At the end of a gantry's arm, a square tube of 40 mm with a 3 mm wall, this part holds a lamp board and offers a face for targets and tools. M4 screws enter through two opposite tube walls, 15 mm from the end. Tools fasten with four M4 on a 46 mm square, centre in a 46 mm H7 bore, and are clocked by a 4 mm pin at 25.5 and 12 mm from the axis. The board is 40 x 20 x 1.6 mm, with two M3 screws 31 mm apart; its lamp stands 8.6 mm above it and must stay behind the front of a 4 mm target plate. A lead and its plug come through the arm. A 2 kg tool can push with about 390 N in a hard stop. Ten are made a year.

Tube and tool face must line up, so both ends are milled on one 6061 block. A 33.7 mm square tenon, 30 mm long, plugs the 34 mm inside of the tube. A 60 mm square flange, 18 mm thick, butts on the tube's end.

The 46 mm centring bore does a second job as the board's room. It is 7 mm deep, which puts the lamp's tip 3.2 mm above the flange, or 0.8 mm behind the target plate's front.

A 22 mm hole runs through for the lead and its plug. It leaves tenon walls of nearly 6 mm, enough for the M4 threads that hold the head in the arm.

In a hard stop, 390 N at the target plate's front acts 37 mm ahead of those screws and makes 14 N m. The tenon passes that to the tube's walls over its length, so the screws only keep the head from pulling out.

The model, in CadQuery:

```python
"""Target head."""

import cadquery as cq

PITCH = {3: 0.5, 4: 0.7}
TAP_DRILL = {3: 2.5, 4: 3.3}
LEAD_IN = 0.5

ARM_W = 40
ARM_WALL = 3
HEAD_W, HEAD_T, HEAD_BORE, HEAD_ROOM_D, HEAD_ROOM_DEEP, HEAD_PITCH = 60, 18, 22, 46, 7, 46
HEAD_PIN, HEAD_PIN_D = (25.5, 12), 4  # clocks a tool other than the target plate
TENON_W, TENON_L = ARM_W - 2 * ARM_WALL - 0.3, 30
BOARD_PITCH = 31

# Plugs the arm's end and houses the LED board, whose lamp stays under the target plate's face.
# It is the tool flange: four M4, a pilot bore (H7) and a pin hole take the target plate or another load
tenon = (
    cq.Workplane("XY")
    .rect(TENON_W, TENON_W)
    .extrude(-TENON_L)
    .edges("|Z")
    .fillet(3)
    .faces("<Z")
    .edges()
    .chamfer(LEAD_IN)
)
head = (
    cq.Workplane("XY")
    .rect(HEAD_W, HEAD_W)
    .extrude(HEAD_T)
    .edges("|Z")
    .fillet(4)
    .union(tenon)
)

# A blind thread is drilled three pitches deeper, a blind reamed hole 2
head = (
    head.faces(">Z")
    .workplane(origin=(0, 0, HEAD_T))
    .pushPoints([(0, 0)])
    .cboreHole(HEAD_BORE, HEAD_ROOM_D, HEAD_ROOM_DEEP)
    .rarray(HEAD_PITCH, HEAD_PITCH, 2, 2)
    .cboreHole(TAP_DRILL[4], 4, 10, 10 + 3 * PITCH[4])
    .pushPoints([HEAD_PIN])
    .cboreHole(HEAD_PIN_D - 0.2, HEAD_PIN_D, 6, 6 + 2)
)
head = (
    head.copyWorkplane(cq.Workplane("XY", origin=(0, 0, HEAD_T - HEAD_ROOM_DEEP)))
    .pushPoints([(-BOARD_PITCH / 2, 0), (BOARD_PITCH / 2, 0)])
    .cboreHole(TAP_DRILL[3], 3, 7.5, 7.5 + 3 * PITCH[3])
)

# M4 through both walls of the tenon
cross_hole = (
    cq.Workplane("YZ", origin=(-TENON_W / 2, 0, -TENON_L / 2))
    .circle(4 / 2)
    .extrude(TENON_W)
)

result = head.cut(cross_hole)
```
